A circuit board that switches ten spray valves needs a box on the inner face of a steel panel, where it gets spray mist and is hosed down. The board is 150 x 70 x 1.6 mm, with four holes for 2.9 mm screws at 142 x 62, and its parts stand up to 20 mm tall on the side toward the panel. Two M16 cable glands must look down. The panel closes the box's open side through a 3 mm foam gasket, which should be squeezed by a third, and has two tapped M6 holes 198 mm apart on the box's long centreline. 50 are needed a year.

Fifty a year don't pay for an injection mould, so the box is sintered from PA12 powder, which also allows bosses and stops in one piece.

The body is 172 x 86 x 36 mm with 4 mm walls and a 3 mm back. Four 8 mm bosses hold the board 26 mm from the open side, which leaves 24.4 mm for its parts. Their 2.3 mm pilot holes stop 1.2 mm short of the outside, so no water gets in along a screw.

The two 16.3 mm gland holes are in the lower wall, 12.5 mm from the open side, where the nuts pass under the board. An 8 mm thick ear at each end takes an M6 screw. Under each ear a 2 mm stop meets the panel, so the foam is squeezed from 3 mm to 2. The screws get threadlocker and only 2 N m: that pulls with about 1,670 N, or 21 MPa on a stop's 79 mm². The 10 N m usual for M6 in steel would press it with 106 MPa and crush it, as PA12 yields at about 50.

CAD program (CadQuery, mm):

```python
"""Driver housing. Its open side lies at z = 0 and faces the panel, and -y points down."""

import cadquery as cq

CLEAR = {3: 3.2, 6: 6.6, 8: 9, 10: 11, 12: 13.5, 16: 17.5, 20: 20.5}
BOARD_HOLES = (142, 62)
HOUSING_L = 172
HOUSING_W = 86
HOUSING_H = 36
HOUSING_EAR = 99
HOUSING_EAR_T = 8
BOARD_DEEP = 26
GASKET_GAP = 2
GASKET_STOP_D = 12
SIDES = (-1, 1)

GLAND_X, GLAND_DEEP = (-45, 45), 12.5
BOSS_L = HOUSING_H - BOARD_DEEP


def board_holes():
    return [(a * BOARD_HOLES[0] / 2, b * BOARD_HOLES[1] / 2) for a in SIDES for b in SIDES]


ear_holes = [(s * HOUSING_EAR, 0) for s in SIDES]

ears = (
    cq.Workplane("XY")
    .slot2D(2 * HOUSING_EAR + 22, 22)
    .pushPoints(ear_holes)
    .circle(CLEAR[6] / 2)
    .extrude(HOUSING_EAR_T)
)

# stops that set the gasket's squeeze
stops = (
    cq.Workplane("XY")
    .pushPoints(ear_holes)
    .circle(GASKET_STOP_D / 2)
    .pushPoints(ear_holes)
    .circle(CLEAR[6] / 2)
    .extrude(-GASKET_GAP)
)

body = (
    cq.Workplane("XY")
    .box(HOUSING_L, HOUSING_W, HOUSING_H, centered=(True, True, False))
    .edges("|Z")
    .fillet(8)
)
cavity = (
    cq.Workplane("XY")
    .box(HOUSING_L - 8, HOUSING_W - 8, HOUSING_H - 3, centered=(True, True, False))
    .edges("|Z")
    .fillet(4)
)

board_plane = cq.Workplane("XY", origin=(0, 0, BOARD_DEEP))
bosses = board_plane.pushPoints(board_holes()).circle(8 / 2).extrude(BOSS_L)
screw_holes = board_plane.pushPoints(board_holes()).circle(2.3 / 2).extrude(BOSS_L - 1.2)

glands = (
    cq.Workplane("XZ", origin=(0, -HOUSING_W / 2, 0))
    .pushPoints([(x, GLAND_DEEP) for x in GLAND_X])
    .circle(16.3 / 2)
    .extrude(-4)
)

result = (
    ears.union(stops)
    .union(body)
    .cut(cavity)
    .union(bosses)
    .cut(screw_holes)
    .cut(glands)
)
```
